A nurse pushes evacuated blood tubes into this guard with a thumb, two fingers pulling against it, with up to 15 N.

Datum: the collar face of the adapter that carries it, z toward the open mouth.
- Adapter: collar 8.4 mm across; from it rises a male thread 5.5 mm across, pitch 1.5, two starts, 4.5 mm long. The holder is turned on by hand up to the collar.
- Piercing cannula on the axis: point at z = 21.5. It must lie at least 25 mm inside the mouth.
- Tubes: caps 16 to 18 mm across, tubes 13 or 16 mm, 75 mm or longer. The cap's face must come to rest at z = 5.5.

It stays dry, is sterilised once with ethylene oxide and is thrown away with the set, so every gram counts. The tube should be visible through it. We need 20 million a year.

Size follows from the caps and the point. The bore starts at 18.3 mm, so an 18 mm cap has 0.15 a side, and widens toward a chamfered mouth. The mouth is at z = 54.5, which puts the point 33 mm inside.

The floor's inner face is at z = 5.5, where a 16 mm cap lands; an 18 may land 0.4 early. Below it a boss 8 across carries the thread and meets the collar.

I choose medical PP: cheap, tough and translucent in a thin wall. The wall is 0.75 with 0.55° of draft inside and out, so it stays even while both sides release. Doubling it would add about 2 g.

For the two fingers there is an oblong flange, 32.5 x 23 and 1.8 thick. A raised panel runs along one side and out at the flange, so it makes no undercut.

The mould parts round the flange's rim. The core unscrews from the thread.

The part in CadQuery (millimetres):

```python
"""Holder. Here z runs toward the mouth from the front face round the boss, which lies 4.5 above the adapter's collar face: add 4.5 for the brief's z."""

from math import radians, tan
import cadquery as cq

DRAFT = tan(radians(0.55))
HOLDER_L, HOLDER_D, HOLDER_WALL, FLOOR_T, SHOULDER_R = 50, 19.8, 0.75, 1, 1.6  # bore from 18.3, for 13 and 16 mm evacuated tubes with caps to 18
FLANGE_L, FLANGE_W, FLANGE_T, FLANGE_R, LEAD_IN = 32.5, 23, 1.8, 0.7, 0.6
BOSS_D, BOSS_L = 8, 4.5
PANEL_FROM, PANEL_W, PANEL_FOOT_W, PANEL_H, PANEL_R = 6.5, 5.6, 6.6, 0.35, 1.5
THREAD_D = 5.5


def turned(*profile):
    """A solid of revolution. A corner is (radius, place along the axis), and a third number rounds it."""
    corners = [(r, s) for r, s, *_ in profile]
    half = cq.Sketch().polygon(corners + corners[:1])
    for (x, y), (_, _, *radius) in zip(corners, profile):
        if radius:
            half = half.vertices(cq.selectors.NearestToPointSelector((x, y, 0))).fillet(*radius).reset()
    return cq.Workplane("XZ").placeSketch(half).revolve(360, (0, 0, 0), (0, 1, 0))


def holder_room():
    r = HOLDER_D / 2 - HOLDER_WALL
    mouth = r + DRAFT * HOLDER_L
    return turned((0, -BOSS_L), (THREAD_D / 2, -BOSS_L), (THREAD_D / 2, FLOOR_T), (r, FLOOR_T, SHOULDER_R - HOLDER_WALL),
                  (mouth, HOLDER_L - 2 * LEAD_IN), (mouth + LEAD_IN, HOLDER_L), (0, HOLDER_L))


r, neck = HOLDER_D / 2, HOLDER_L - FLANGE_T
foot = r + DRAFT * neck
body = turned((0, -BOSS_L), (BOSS_D / 2, -BOSS_L, 0.3), (BOSS_D / 2 + 0.1, 0, 0.5), (r, 0, SHOULDER_R), (foot, neck), (0, neck))

# raised panel
outline = (
    cq.Sketch()
    .polygon([(-PANEL_W / 2, PANEL_FROM), (PANEL_W / 2, PANEL_FROM), (PANEL_FOOT_W / 2, neck),
              (-PANEL_FOOT_W / 2, neck), (-PANEL_W / 2, PANEL_FROM)])
    .vertices("<Y")
    .fillet(PANEL_R)
    .reset()
)
panel = (
    cq.Workplane("YZ")
    .placeSketch(outline)
    .extrude(-HOLDER_D)
    .intersect(turned((0, 0), (r + PANEL_H, 0), (foot + PANEL_H, neck), (0, neck)))
)

flange = (
    cq.Workplane("XY", origin=(0, 0, neck))
    .slot2D(FLANGE_L, FLANGE_W, 90)
    .extrude(FLANGE_T)
    .faces("|Z")
    .edges()
    .fillet(FLANGE_R)
)

result = body.union(panel).union(flange).cut(holder_room())
```
